Two upright side plates form the body of a small climbing robot. This piece ties them together near their upper end, at the front.

- The plates' inner faces are 78 mm apart.
- Each plate is 5 mm thick and offers two countersunk M3 × 10 screws, one above the other at 12 mm pitch, 5 mm behind the plate's front edge.
- A drive belt passes on both sides: 13 mm in front of that edge and 17 mm behind it.
- A wheel turns above; its tyre comes down to 15 mm over the middle of the screw pair.
- A hand leaning on the robot can push one plate back with 260 N while the other stays.
- Dry, dusty surroundings. 12 a year.

The bar lives inside the belt's loop, so it has to be shallow from front to back. I make it 10 mm deep, flush with the plates' front edge. That centres the screws and leaves about 7 mm to the belt behind. Its height is 22 mm, which gives each M3 thread 5 mm to the edge and stays 4 mm below the tyre.

If it carried the hand's push alone, it would bend with 260 N × 39 mm / 367 mm³ = 28 MPa. Flat bar of 6061-T6 has ample strength for that.

It is milled in two set-ups, with both ends square and 78 mm apart, because those faces set the plates' distance. A jig places the two threads in each end. They are 7 mm deep, and the screws reach 5 mm into them. There is nothing else on the piece.

The part in FreeCAD (millimetres):

```python
"""Front bar."""

import FreeCAD as App
import Part
from FreeCAD import Vector

PITCH = {2: 0.4, 2.5: 0.45, 3: 0.5, 4: 0.7, 5: 0.8, 6: 1}
INSIDE = 39
FRONT_BAR_T = 10
FRONT_BAR_H = 22
FRONT_PITCH = 12
SIDES = (-1, 1)
Y = Vector(0, 1, 0)


def bore(shape, mouth, out, d, depth):
    """Cut a hole whose mouth looks along out."""
    return shape.cut(Part.makeCylinder(d / 2, depth, mouth, -out))


def tapped(shape, mouth, out, d, depth):
    """A blind thread over its core hole."""
    shape = bore(shape, mouth, out, d, depth)
    return bore(shape, mouth, out, d - PITCH[d], depth + 3 * PITCH[d])


def end_threads(shape, reach, axis, points, d=3, depth=7):
    """Threads in both ends of a cross member that reaches so far each way along axis."""
    for side in SIDES:
        out = axis * side
        for p in points:
            shape = tapped(shape, p + out * reach, out, d, depth)
    return shape


bar = Part.makeBox(
    FRONT_BAR_T, 2 * INSIDE, FRONT_BAR_H,
    Vector(-FRONT_BAR_T / 2, -INSIDE, -FRONT_BAR_H / 2),
)
bar = end_threads(bar, INSIDE, Y, [Vector(0, 0, s * FRONT_PITCH / 2) for s in SIDES])

result = bar
Part.show(result)
```
